The front of a camera housing, 2,400 a year, needs a plug between its tube and a clear acrylic dome, tight at 500 m in the sea (5 MPa). From the tube's end face as datum: the tube is 106 mm outside and 96 mm inside, widened to 97 mm over the first 8 mm, with a lead-in to 9.4 mm. Two 3.4 mm holes pierce its wall 5 mm from the end, 30° either side of the bottom, and a notch 3.2 mm wide and 5 mm deep lies at the bottom. The dome's rim is 93 mm across, with its flat back 3 mm ahead of the datum; its wall lies between 36 and 42 mm radius and presses back with about 28 kN. A clamp ring rests 6 mm ahead of the datum and is held by six M3 screws on a 100 mm circle, one at the top. The camera needs a 62 mm opening.

Nearly every surface is round, so it is turned from 6061 and then drilled; hard anodising protects it from the sea.

A spigot of 95.9 mm enters the tube for 24 mm. Two grooves, 2.35 mm deep, lie beyond the widened mouth; with the spigot's play they leave 2.4 mm for 3 mm O-rings. The rings are squeezed by only about 0.1 mm as they pass the tube's screw holes, so the holes' edges don't cut them. The two retaining threads are blind, because they lie on the wet side of the rings.

The dome sits in a 3 mm deep recess. There the bore is drawn in to 71 mm, so that metal backs the whole dome wall; the spigot's 78 mm bore would leave its inner part hanging. A 2 mm face ring sits under the dome's rim, outside the loaded wall.

A 3 mm pin at the bottom fits the tube's notch and lines up the screws. The 108 mm rim carries the six M3 threads and rests on the tube's end.

The part in build123d (millimetres):

```python
"""Dome flange."""

import math
from build123d import *

PITCH = {2: 0.4, 2.5: 0.45, 3: 0.5, 4: 0.7, 5: 0.8, 6: 1}
GROOVE = {3: (4, 2.4), 2: (2.7, 1.55), 1.5: (2, 1.2), 1: (1.3, 0.8)}  # width and depth by cord, a radial groove's depth counted from the tube's bore: 20% squeeze, 22.5% for the 2 mm cord
SPIGOT_PLAY = 0.1  # on the diameter, off the spigot
MAIN_BORE = 96
MOUTH = 1
MOUTH_DEEP = 8
RIM_T, RIM_OVER, SPIGOT, FLANGE_WALL = 6, 6, 24, 9
RADIAL_GROOVES = -15, -21.5
FACE_GROOVE_IN, BOLT_OVER, BOLTS = 6, 2, 6  # from the tube's bore
RETAINER_IN, RETAINER_DEEP = 5, 6.2
RETAINERS = 240, 300  # underneath, where a key reaches them
PLUG_KEY = (3, 10)
KEY_ANGLE = 270
KEY_IN = 3
KEY_DEEP = 6
DOME_WALL = 6
DOME_FLANGE = (46.5, 3)
DOME_SUNK, DOME_PLAY = DOME_WALL - DOME_FLANGE[1], 0.2  # the rim is as thick as the wall, which is packed through it; its rear half lies in the front flange
DOME_LIP = 3.5  # the front flange reaches in under the whole wall of the dome
TRAY_THREAD = 7
HANG = Align.CENTER, Align.CENTER, Align.MAX


def polar(r, angle, centre=(0, 0)):
    return centre[0] + r * math.cos(math.radians(angle)), centre[1] + r * math.sin(math.radians(angle))


def circle_of(r, count, first=0):
    return [polar(r, first + k * 360 / count) for k in range(count)]


def facing(origin, way, x=None):
    """A place whose z points along way."""
    return Plane(origin, x_dir=x, z_dir=way).location


def radial(r, angle, z):
    return facing((*polar(r, angle), z), (*polar(1, angle), 0), (0, 0, 1))


def flipped(x=0, y=0, z=0):
    return Pos(x, y, z) * Rot(180, 0, 0)


def lifted(points, z):
    return [(*p, z) for p in points]


def sink(d, depth):
    """A hole, down from each of the current places."""
    Cylinder(d / 2, depth, align=HANG, mode=Mode.SUBTRACT)


def tapped(d, depth, pitch=None):
    """A blind thread, and its pilot two pitches deeper."""
    pitch = pitch or PITCH[d]
    sink(d, depth)
    sink(d - pitch, depth + 2 * pitch)


def half_section(outside, inside=()):
    """Half the section of a round piece; outside and inside are (radius, z), both from the same end."""
    with BuildSketch(Plane.XZ) as sketch:
        points = [*outside, *(inside[::-1] if inside else [(0, outside[-1][1]), (0, outside[0][1])])]
        area = sum(a[0] * b[1] - a[1] * b[0] for a, b in zip(points, points[1:] + points[:1]))
        Polygon(*points[::1 if area > 0 else -1], align=None)
    return sketch.sketch


def groove(r0, r1, z0, z1):
    revolve(half_section([(r1, z0), (r1, z1)], [(r0, z0), (r0, z1)]), Axis.Z, mode=Mode.SUBTRACT)


def flange_profile(bore, lip=0):
    """z = 0 is the shoulder that meets the tube; a lip widens the seal face inward."""
    r, rim, inner = (bore - SPIGOT_PLAY) / 2, bore / 2 + RIM_OVER, bore / 2 - FLANGE_WALL
    land = r + MOUTH / 2
    return ([(r - 0.4, -SPIGOT), (r, 0.8 - SPIGOT), (r, -MOUTH_DEEP - 0.6), (land, 0.8 - MOUTH_DEEP), (land, 0), (rim, 0), (rim, RIM_T - 0.5), (rim - 0.5, RIM_T)],
            [(inner, -SPIGOT), *[(inner, -lip), (inner - lip, 0)] * bool(lip), (inner - lip, RIM_T - 0.5), (inner - lip + 0.5, RIM_T)])


def bolt_circle(bore):
    return circle_of(bore / 2 + BOLT_OVER, BOLTS, 90)


def flange_retainers(bore):
    return [radial((bore + MOUTH - SPIGOT_PLAY) / 2, a, -RETAINER_IN) for a in RETAINERS]


def flange_key(bore):
    return radial((bore + MOUTH - SPIGOT_PLAY) / 2, KEY_ANGLE, -KEY_IN)


def dome_seat():
    """The recess in the front flange, from its mouth to the bore."""
    seat, floor, inner = DOME_FLANGE[0] + DOME_PLAY, RIM_T - DOME_SUNK, MAIN_BORE / 2 - FLANGE_WALL - DOME_LIP
    return [(seat + 0.3, RIM_T), (seat, RIM_T - 0.3), (seat, floor), (inner + 0.4, floor), (inner, floor - 0.4)]


bore = MAIN_BORE
lip = DOME_LIP
tray_holes = ()
seat = dome_seat()

r, face = bore / 2, seat[-2][1] if seat else RIM_T
with BuildPart() as flange:
    revolve(half_section(*flange_profile(bore, lip)), Axis.Z)
    for z in RADIAL_GROOVES:
        groove(r - GROOVE[3][1], r, z, z + GROOVE[3][0])
    if seat:
        revolve(half_section(seat), Axis.Z, mode=Mode.SUBTRACT)
    groove(r - FACE_GROOVE_IN, r - FACE_GROOVE_IN + GROOVE[2][0], face - GROOVE[2][1], face)
    with Locations(*lifted(bolt_circle(bore), RIM_T)):
        sink(3, RIM_T)
    with Locations(*flange_retainers(bore)):
        tapped(3, RETAINER_DEEP)
    with Locations(flange_key(bore)):
        sink(PLUG_KEY[0], KEY_DEEP)
    if tray_holes:
        with Locations(*[flipped(*p, -SPIGOT) for p in tray_holes]):
            tapped(3, TRAY_THREAD)

result = flange.part
```
